Housing for a vacuum gauge's electronics, open at the bottom. Heights run from its rim, which sits just above a 63 mm plastic band.

What it meets:
- base: a skirt, 57.5 mm across at its foot, up to 3 mm; on it a block, 7.2 mm wide, reaching y 28.2 and height 10.5 mm, against which the housing must not turn;
- shield: 52.8 mm across, from 13 to 48 mm;
- upper board: top face at 43.6 mm, hung from the housing by three M3 studs on a 43 mm circle at 15°, 135° and 255°;
- plug: 17 mm square at (0, 15.5), up to 58 mm;
- lamp: 3 mm, at (13, 10.5), tip at 55.8 mm;
- two trimmers at (−16, −7) and (−9.5, −9), set with a screwdriver from above;
- a set screw at 6.5 mm, reached from +Y with a 1.5 mm key.

Limits: 66 mm across; 50 N cable pull. Yearly need: 3,000.

Pillars, ribs, guides and openings in one shell make this a moulding. PC-ABS is tough enough for a housing that is pulled by its cable.

The shell is 62 mm across at the rim and 55.5 mm high, with 2 mm walls. It tapers 2.5° a side, which is ample draft and still leaves at least 0.4 mm round the shield's upper edge.

Three pillars, 9.9 mm long, hang from the roof to the upper board. Their bores, 3.7 mm at the root and 4.05 mm at the mouth, take threaded inserts of 4 × 6 mm. Short ribs tie them to the wall.

Two more ribs, 7.4 mm apart, straddle the base's block with 0.1 mm a side. Tubes 6.5 mm long lead the screwdriver to the trimmers. Plug and lamp have 0.3 mm of play all round, so a sideways pull soon bears on the roof.

A side core forms the 3.2 mm key hole. The low pip on top is the gate. Three shallow dimples mark the roof.

The model, in CadQuery:

```python
"""Cap."""

from math import cos, radians, sin, tan
import cadquery as cq

EDGE = 0.3  # fillet where the tubes and pillars meet the roof
M3_CLEAR = 3.2
UNIT_Z = 19
LOCK_Z = 57
CASING_H = 24.5
STEP_H = 4
WALL = 2
DRAFT = 1
PLAY = 0.2
BAND_H = 2.7
HUB_TOP = 16
POSTS = 3
POST_CIRCLE = 43
POST_START = 15
RIB = 1.2
TUNNEL_W = M3_CLEAR + 2 * WALL
CARRIER_Z = UNIT_Z + STEP_H + CASING_H
CAP_D, CAP_H, CAP_TAPER, CAP_R = 62, 55.5, 2.5, 3
PIP_D, PIP_H = 4.5, 0.5
HOLE_D, TRIMMERS, LAMP_D, LAMP_AT = 3.1, [(-16, -7), (-9.5, -9)], 3, (13, 10.5)
DIMPLES = [(0, -9, 2.2), (15, -8, HOLE_D), (15, -13.5, HOLE_D)]  # x, y, diameter
DIMPLE_H = 1
GUIDE_D, GUIDE_L = 5.5, 6.5  # tubes that lead a screwdriver to the trimmers
TOP_PLAY = 0.3  # round the plug and the lamp
PILLAR_D = 7.7
PILLAR_BORE = 3.7
KEY_Y, KEY_Z = 27, 3.5  # two ribs straddle the base's block against turning
RIM_GAP = 0.3  # takes up the scatter of boards and standoffs
CAP_Z = CARRIER_Z + BAND_H + RIM_GAP
PLUG_W = 17
PLUG_R = 1.5
PLUG_Y = 15.5
BOARD_T = 1.6
LONG_POST = 15
SHORT_POST = 12
SHIELD_T = 0.4
SHIELD_Z = CARRIER_Z + HUB_TOP
HV_BOARD_Z = SHIELD_Z + SHIELD_T + LONG_POST
SIGNAL_BOARD_Z = HV_BOARD_Z + BOARD_T + SHORT_POST
DECK_Z = SIGNAL_BOARD_Z + BOARD_T


def on_circle(d, count, start):
    return [(d / 2 * cos(a), d / 2 * sin(a)) for a in (radians(start + 360 * k / count) for k in range(count))]


POST_AT = on_circle(POST_CIRCLE, POSTS, POST_START)


def rims(body, *places):
    """The circular edges at the given (diameter, height)."""
    return body.edges("%CIRCLE").filter(
        lambda e: any(abs(2 * e.radius() - d) + abs(e.Center().z - z) < 0.01 for d, z in places)
    )


def cap_form(inset):
    """The cap's outside, or with a wall's inset the room in it."""
    return (
        cq.Workplane("XY")
        .circle(CAP_D / 2 - inset)
        .extrude(CAP_H - inset, taper=CAP_TAPER)
        .edges(">Z")
        .fillet(CAP_R - inset)
    )


def cones(places, z, r_top, r_bottom, length):
    """Cones that hang down from the height z."""
    cone = cq.Solid.makeCone(r_top, r_bottom, length, dir=cq.Vector(0, 0, -1))
    return cq.Workplane("XY", origin=(0, 0, z)).pushPoints(places).eachpoint(lambda loc: cone.moved(loc), True)


roof = CAP_H - WALL
cap = cap_form(0).cut(cap_form(WALL))

spread = 2 * (roof - KEY_Z) * tan(radians(DRAFT / 2))
keys = (
    cq.Workplane("XY", origin=((TUNNEL_W + PLAY + RIB) / 2, KEY_Y + WALL / 2, KEY_Z))
    .rect(RIB, WALL)
    .workplane(offset=roof - KEY_Z)
    .rect(RIB + spread, WALL + spread)
    .loft(ruled=True)
    .mirror("YZ", union=True)
)
cap = cap.union(keys.intersect(cap_form(WALL / 2)))

for places, d, bore, length in (
    (TRIMMERS, GUIDE_D, HOLE_D, GUIDE_L),
    (POST_AT, PILLAR_D, PILLAR_BORE, CAP_Z + roof - DECK_Z),
):
    lean = length * tan(radians(DRAFT))
    cap = cap.union(cones(places, roof, d / 2, d / 2 - lean, length))
    cap = cap.cut(cones(places, roof, bore / 2, bore / 2 + lean, length))
cap = rims(cap, (GUIDE_D, roof), (PILLAR_D, roof)).fillet(EDGE)

# ties each pillar to the wall
narrowing = 2 * 2 * WALL * tan(radians(DRAFT))
tie = (
    cq.Workplane("XY", origin=((POST_CIRCLE + PILLAR_D + RIB) / 2, 0, roof - 2 * WALL))
    .rect(RIB + WALL - narrowing, RIB - narrowing)
    .workplane(offset=2 * WALL)
    .rect(RIB + WALL, RIB)
    .loft(ruled=True)
)
for k in range(POSTS):
    cap = cap.union(tie.rotate((0, 0, 0), (0, 0, 1), POST_START + 360 * k / POSTS))

top = cq.Workplane("XY", origin=(0, 0, CAP_H))
cap = (
    cap.copyWorkplane(top)
    .pushPoints(TRIMMERS)
    .hole(HOLE_D)
    .pushPoints([LAMP_AT])
    .hole(LAMP_D + 2 * TOP_PLAY)
)
plug = (
    cq.Workplane("XY", origin=(0, PLUG_Y, roof))
    .rect(PLUG_W + 2 * TOP_PLAY, PLUG_W + 2 * TOP_PLAY)
    .extrude(WALL)
    .edges("|Z")
    .fillet(PLUG_R + TOP_PLAY)
)
cap = cap.cut(plug)
for x, y, d in DIMPLES:
    cap = cap.copyWorkplane(top).pushPoints([(x, y)]).hole(d, DIMPLE_H)

# the pip at the gate
cap = cap.union(cones([(0, 0)], CAP_H + PIP_H, PIP_D / 4, PIP_D / 2, PIP_H))

# lets the key in to the set screw
key_hole = cq.Workplane("XZ", origin=(0, 0, LOCK_Z - CAP_Z)).circle(M3_CLEAR / 2).extrude(-CAP_D / 2)
cap = cap.cut(key_hole)

result = cap
```
